On the shaft of a tiny servo motor, this gear drives the first wheel of the train, 46 teeth of module 0.2 with a profile shift of -0.4, at 5.62 mm centres including 0.02 of play. Measured from the motor's face, the 1.0 mm shaft ends at 2.5 mm and has twelve knurled ridges, 1.03 mm over their tips, from 1.0 to 2.0; the motor's nose ends at 0.6, the wheel lies from 1.0 to 1.6, and another wheel passes overhead at 3.0. It must turn the wheel at 1/4.6 of motor speed, carry 1.75 N mm in both directions at up to 28,000 rpm in grease, and go on with a plain push from a flat ram; 100,000 are needed a year.

A ratio of 4.6 to a 46-tooth wheel means ten teeth. So few would be undercut, so the profile is shifted by +0.4, which also brings the centres to 5.60 mm plus the play. The tips are cut back to 2.52 mm across, as full ones would run nearly to a point.

The root circle is 1.66 mm, which leaves only 0.33 mm of steel round the shaft. The bore is therefore reamed to 1.00 mm, the shaft's own size. Only the ridges bite, and the thin ring is not stretched all round. The steel stays unhardened so that they can. A 0.1 mm lead-in starts it straight.

It is 1.7 mm long: the ram stops on the shaft's tip with the pinion flush, and 0.2 mm remains above the nose. Metal injection moulding forms teeth this small directly.

The model, in OpenSCAD:

```openscad
/*
Motor pinion. Reamed to the shaft's size, so that only the knurl's ridges bite and the thin hub stays elastic.
Z = 0 is its end toward the motor, 0.8 mm above the motor's face, and +Z points to the shaft's tip.
*/

$fn = 96;

PRESSURE_ANGLE = 20;
BACKLASH = 0.01;
// Motor pinion's gear
MODULE = 0.2;
TEETH = 10;
SHIFT = 0.4;
ADDENDUM = 0.9;
BREAK = 0.1;

tip_d = MODULE * (TEETH + 2 * (SHIFT + ADDENDUM));
root_d = MODULE * (TEETH + 2 * (SHIFT - 1.25));

MOTOR_SHAFT = 1.0;
MOTOR_PINION_L = 1.7;

FLANK_STEPS = 10;
TIP_STEPS = 4;
ROOT_STEPS = 16;
eps = 0.01;

function polar(r, angle) = r * [cos(angle), sin(angle)];

// Outline of an involute gear with round roots and a tooth on +X.
module teeth() {
    pitch = 360 / TEETH;
    r_pitch = MODULE * TEETH / 2;
    r_base = r_pitch * cos(PRESSURE_ANGLE);
    r_root = root_d / 2;
    r_tip = tip_d / 2;
    thickness = MODULE * (PI / 2 + 2 * SHIFT * tan(PRESSURE_ANGLE)) - BACKLASH;

    function involute(roll) = tan(roll) * 180 / PI - roll;
    function half_angle(r) =
        thickness / (2 * r_pitch) * 180 / PI + involute(PRESSURE_ANGLE) - involute(acos(min(r_base / r, 1)));

    r_start = max(r_base, r_root + MODULE / 4);
    radii = [for (k = [0:FLANK_STEPS]) r_start + (r_tip - r_start) * pow(k / FLANK_STEPS, 1.5)];
    foot = half_angle(r_start);
    tip = half_angle(r_tip);

    // Root arc through the feet of two flanks and the root circle
    half_gap = r_start * sin(pitch / 2 - foot);
    depth = r_start * cos(pitch / 2 - foot) - r_root;
    r_arc = (half_gap * half_gap + depth * depth) / (2 * depth);
    sweep = atan2(half_gap, r_arc - depth);

    polygon([
        for (k = [0:TEETH - 1])
            let (middle = k * pitch, gap = middle + pitch / 2)
            each concat(
                [for (r = radii) polar(r, middle - half_angle(r))],
                [for (i = [1:TIP_STEPS - 1]) polar(r_tip, middle + tip * (2 * i / TIP_STEPS - 1))],
                [for (i = [FLANK_STEPS:-1:0]) polar(radii[i], middle + half_angle(radii[i]))],
                [for (i = [1:ROOT_STEPS - 1])
                    polar(r_root + r_arc, gap) - polar(r_arc, gap - sweep * (2 * i / ROOT_STEPS - 1))]
            )
    ]);
}

module countersunk_bore() {
    r_sink = MOTOR_SHAFT / 2 + BREAK + eps;
    translate([0, 0, -eps]) {
        cylinder(h = MOTOR_PINION_L + 2 * eps, d = MOTOR_SHAFT);
        cylinder(h = r_sink, r1 = r_sink, r2 = 0);
    }
}

difference() {
    linear_extrude(MOTOR_PINION_L) teeth();
    countersunk_bore();
}
```
